The cap closes one end of a ball carriage and turns two rows of 2 mm balls. Positions: (out from rail mid-plane, height above bed); depths from the block's end face.

- Balls: from (4.9, 4.5) to (8.0, 3.73).
- Block: M1.6 threads at (5, 8.2); locating holes 1.5 wide, 2.2 deep at (8.2, 8.2).
- Inner guide: a 1 mm plate above height 6.5, with holes in line with the block's; half-round posts, radius 0.98, at 6.45 out, down to 2.6.
- Wire: 0.4 mm, curving from (3.65, 4.5) to a straight tail at (4.95, 4.5), depth 2.8 to 3.9.
- Rail: 9 x 6.5, top chamfers 0.5, grooved for the balls.
- Seal outside: 1 mm rubber, pegs 1 x 1 at (8.1, 5.6), squeezed by a fifth under 2.8 mm screw heads.
- Grease: from (0, 8.2) to both turns.

Each screw pulls 60 N. Room: 20 wide, heights 1.5 to 10, depth 5. 80 °C; 400,000 a year.

Glass-filled nylon, injection moulded, suits 400,000 pieces with this much detail. Everything opens along the rail, with 0.5° of draft on the outline.

The ball pockets are 2.3 mm wide, which gives a ball 0.3 mm of room, and reach 2.75 mm deep. A body 4 mm thick leaves 1.25 mm behind them. Blunt scoops reach into the rail's grooves and end 2 mm from the block, behind the curved wire, so that no ball strikes their noses. Slots and holes of 0.42 mm hold the wire snugly.

Two pins with 2° of taper pass through the guide into the block and centre the cap within about 0.04 mm. Bosses 0.8 mm high go through the seal, so the screws clamp nylon and the rubber is squeezed by 0.2 mm. Their pressure is 60 N / 2.25 mm² = 27 MPa.

A channel 0.8 mm wide carries grease from the middle hole, round the screws and down into both turns. Holes of 0.9 mm grip the seal's pegs.

The part in FreeCAD (millimetres):

```python
"""End cap. x = 0 lies against the block."""

import FreeCAD as App
import Part
from FreeCAD import Vector
from math import cos, radians, sin, sqrt, tan

RAIL_W, RAIL_H, RAIL_CHAMFER = 9, 6.5, 0.5
BALL_D, BALL_Y, BALL_Z = 2, 4.9, 4.5  # the balls are graded in micrometres to take up the play
TURN_R = 1.6
TURN_D = 2.3
LOOP_SLOPE = 14
TURN_Y, TURN_Z = BALL_Y + TURN_R * cos(radians(LOOP_SLOPE)), BALL_Z - TURN_R * sin(radians(LOOP_SLOPE))
BLOCK_BOTTOM = 2
PIN_HOLE_D = 1.5
PIN_SPAN = 16.4
CAP_T, CAP_W, CAP_BOTTOM, CAP_TOP, CAP_CHAMFER = 4, 19.6, BLOCK_BOTTOM, 9.7, 0.4
RAIL_GAP, INNER_RAIL_GAP, NEST_GAP, DRAFT = 0.2, 0.25, 0.02, 0.5
PLATE_T, PLATE_BOTTOM = 1, 6.5
GUIDE_R, GUIDE_BOTTOM = PLATE_T - NEST_GAP, 2.6
SCOOP_TIP = 2  # the blunt nose lies behind the wire's ramp, where no ball strikes it
PIN_L, PIN_TAPER, PIN_CHAMFER = 2, 2, 0.2  # the pins pilot the cap before it reaches the wires' tails, and are snug at the root
BOSS_D, BOSS_H = 2.4, 0.8  # the screw heads seat on these and squeeze the seal by a fifth
OIL_D, OIL_Z = 1.2, 8.2
OILWAY_W, OILWAY_DEPTH, OILWAY_RING_D = 0.8, 0.4, 2.3
PEG_HOLE_D = 0.9
PEG_HOLE_DEPTH = 1.6
PIP_SPAN = 16.2
PIP_Z = 5.6
WIRE_Y = 3.65
WIRE_SEAT_D = 0.42
WIRE_ANGLE = 50
WIRE_BEND_R = 0.8
WIRE_TURN_R = BALL_Y + TURN_R - WIRE_Y
WIRE_TAIL_X = (WIRE_TURN_R + WIRE_BEND_R) * sin(radians(WIRE_ANGLE))
WIRE_TAIL_Y = WIRE_Y + (WIRE_TURN_R + WIRE_BEND_R) * (1 - cos(radians(WIRE_ANGLE)))
WIRE_SEAT_X = WIRE_TAIL_X - 0.1  # the bend lies against the mouth of the tail's hole
SCREW_SPAN = 10
SCREW_Z = OIL_Z
SCREW_HOLE_D = 1.7
X_DIR = Vector(1, 0, 0)
LOOPS = [
    App.Placement(Vector(0, side * TURN_Y, TURN_Z), App.Rotation(X_DIR, 90 - side * (90 + LOOP_SLOPE)))
    for side in (1, -1)
]  # y points to the return bore


def pair(span, height, x=0):
    """Two places of a cross-section, one on each side of the rail."""
    return [Vector(x, -span / 2, height), Vector(x, span / 2, height)]


def rail_opening(gap, tongues=True):
    """The rail's outline, wider by a gap, with a tongue in each raceway."""
    side, top = RAIL_W / 2 + gap, RAIL_H + gap
    corner = RAIL_CHAMFER + (2 - sqrt(2)) * gap
    foot = [Vector(0, -side, 0), Vector(0, side, 0)]
    roof = [
        Vector(0, side, top - corner),
        Vector(0, side - corner, top),
        Vector(0, corner - side, top),
        Vector(0, -side, top - corner),
    ]
    if not tongues:
        return Part.makePolygon(foot + roof + foot[:1])
    r = BALL_D / 2 - gap
    reach = sqrt(r**2 - (BALL_Y - side) ** 2)
    left_low, right_low = pair(2 * side, BALL_Z - reach)
    left_tip, right_tip = pair(2 * (BALL_Y - r), BALL_Z)
    left_high, right_high = pair(2 * side, BALL_Z + reach)
    return Part.Wire(
        Part.makePolygon([left_low] + foot + [right_low]).Edges
        + [Part.Arc(right_low, right_tip, right_high).toShape()]
        + Part.makePolygon([right_high] + roof + [left_high]).Edges
        + [Part.Arc(left_high, left_tip, left_low).toShape()]
    )


def throat(*stations):
    """The rail's outline lofted through stations (x, gap); it narrows away from the block."""
    return Part.makeLoft([rail_opening(gap).translated(Vector(x, 0, 0)) for x, gap in stations], True, True)


def cap_outline(x, inset=0):
    """The outline that cap and return guide share."""
    side, bottom, top = CAP_W / 2 - inset, CAP_BOTTOM + inset, CAP_TOP - inset
    corner = CAP_CHAMFER - (2 - sqrt(2)) * inset
    points = [
        Vector(x, corner - side, bottom),
        Vector(x, side - corner, bottom),
        Vector(x, side, bottom + corner),
        Vector(x, side, top - corner),
        Vector(x, side - corner, top),
        Vector(x, corner - side, top),
        Vector(x, -side, top - corner),
        Vector(x, -side, bottom + corner),
    ]
    return Part.makePolygon(points + points[:1])


def oilway_arch(grow):
    """A block with rounded shoulders, its outline moved out from the oilway's middle line."""
    side, top = TURN_Y + grow, OIL_Z + grow
    block = Part.makeBox(PLATE_T + OILWAY_DEPTH, 2 * side, top - TURN_Z, Vector(0, -side, TURN_Z))
    shoulders = [e for e in block.Edges if e.BoundBox.ZMin > top - 0.01 and e.BoundBox.YLength < 0.01]
    return block.makeFillet(TURN_Y - SCREW_SPAN / 2 + grow, shoulders)


low, rim, high = Vector(0, TURN_R, -TURN_D / 2), Vector(0, TURN_R + TURN_D / 2, 0), Vector(0, TURN_R, TURN_D / 2)
profile = Part.Wire(
    [
        Part.makeLine(Vector(0, 0, -TURN_D / 2), low),
        Part.Arc(low, rim, high).toShape(),
        Part.makeLine(high, Vector(0, 0, TURN_D / 2)),
        Part.makeLine(Vector(0, 0, TURN_D / 2), Vector(0, 0, -TURN_D / 2)),
    ]
)
pocket = Part.Face(profile).revolve(Vector(0, 0, 0), Vector(0, 0, 1), 360)

cap = Part.makeLoft([cap_outline(CAP_T), cap_outline(0, CAP_T * tan(radians(DRAFT)))], True, True)
cap = cap.cut(throat((0, INNER_RAIL_GAP), (CAP_T, RAIL_GAP)))
for place in pair(SCREW_SPAN, SCREW_Z, CAP_T):
    cap = cap.fuse(Part.makeCylinder(BOSS_D / 2, BOSS_H, place, X_DIR))

# Step and seats for the return guide
cap = cap.cut(Part.makeBox(2 * PLATE_T, CAP_W, CAP_TOP, Vector(-PLATE_T, -CAP_W / 2, PLATE_BOTTOM - NEST_GAP)))
for place in pair(2 * TURN_Y, GUIDE_BOTTOM - NEST_GAP):
    cap = cap.cut(Part.makeCylinder(GUIDE_R + NEST_GAP, PLATE_BOTTOM - GUIDE_BOTTOM, place))

# Turning pockets; the tongues are cut back to blunt scoops
for loop in LOOPS:
    cap = cap.cut(pocket.transformed(loop.toMatrix()))
cap = cap.cut(Part.Face(rail_opening(INNER_RAIL_GAP, tongues=False)).extrude(X_DIR * SCOOP_TIP))

# Slot in each scoop, and the hole for the wire's tail
left_low, right_low = pair(2 * WIRE_TAIL_Y, BALL_Z - WIRE_SEAT_D / 2)
left_tip, right_tip = pair(2 * WIRE_TAIL_Y + WIRE_SEAT_D, BALL_Z)
left_high, right_high = pair(2 * WIRE_TAIL_Y, BALL_Z + WIRE_SEAT_D / 2)
slot = Part.Wire(
    [
        Part.makeLine(left_low, right_low),
        Part.Arc(right_low, right_tip, right_high).toShape(),
        Part.makeLine(right_high, left_high),
        Part.Arc(left_high, left_tip, left_low).toShape(),
    ]
)
cap = cap.cut(Part.Face(slot).extrude(X_DIR * WIRE_SEAT_X))
through = CAP_T + BOSS_H + 2
for place in pair(2 * WIRE_TAIL_Y, BALL_Z, -1):
    cap = cap.cut(Part.makeCylinder(WIRE_SEAT_D / 2, through, place, X_DIR))
for place in pair(SCREW_SPAN, SCREW_Z, -1):
    cap = cap.cut(Part.makeCylinder(SCREW_HOLE_D / 2, through, place, X_DIR))
cap = cap.cut(Part.makeCylinder(OIL_D / 2, through, Vector(-1, 0, OIL_Z), X_DIR))
for place in pair(PIP_SPAN, PIP_Z, CAP_T):
    cap = cap.cut(Part.makeCylinder(PEG_HOLE_D / 2, PEG_HOLE_DEPTH, place, -X_DIR))

# Oilway: from the oil hole round each screw and down behind the guide into the turn
oilway = oilway_arch(OILWAY_W / 2).cut(oilway_arch(-OILWAY_W / 2))
for place in pair(SCREW_SPAN, SCREW_Z):
    oilway = oilway.fuse(Part.makeCylinder(OILWAY_RING_D / 2, PLATE_T + OILWAY_DEPTH, place, X_DIR))
cap = cap.cut(oilway.removeSplitter())

# Pins through the return guide into the block
pin_length = PLATE_T + PIN_L
pin_tip_r = PIN_HOLE_D / 2 - pin_length * tan(radians(PIN_TAPER))
for place in pair(PIN_SPAN, SCREW_Z, PLATE_T):
    pin = Part.makeCone(PIN_HOLE_D / 2, pin_tip_r, pin_length, place, -X_DIR)
    pin = pin.makeChamfer(PIN_CHAMFER, [e for e in pin.Edges if e.CenterOfMass.x < -PIN_L + 0.01])
    cap = cap.fuse(pin)

result = cap.removeSplitter()
Part.show(result)
```
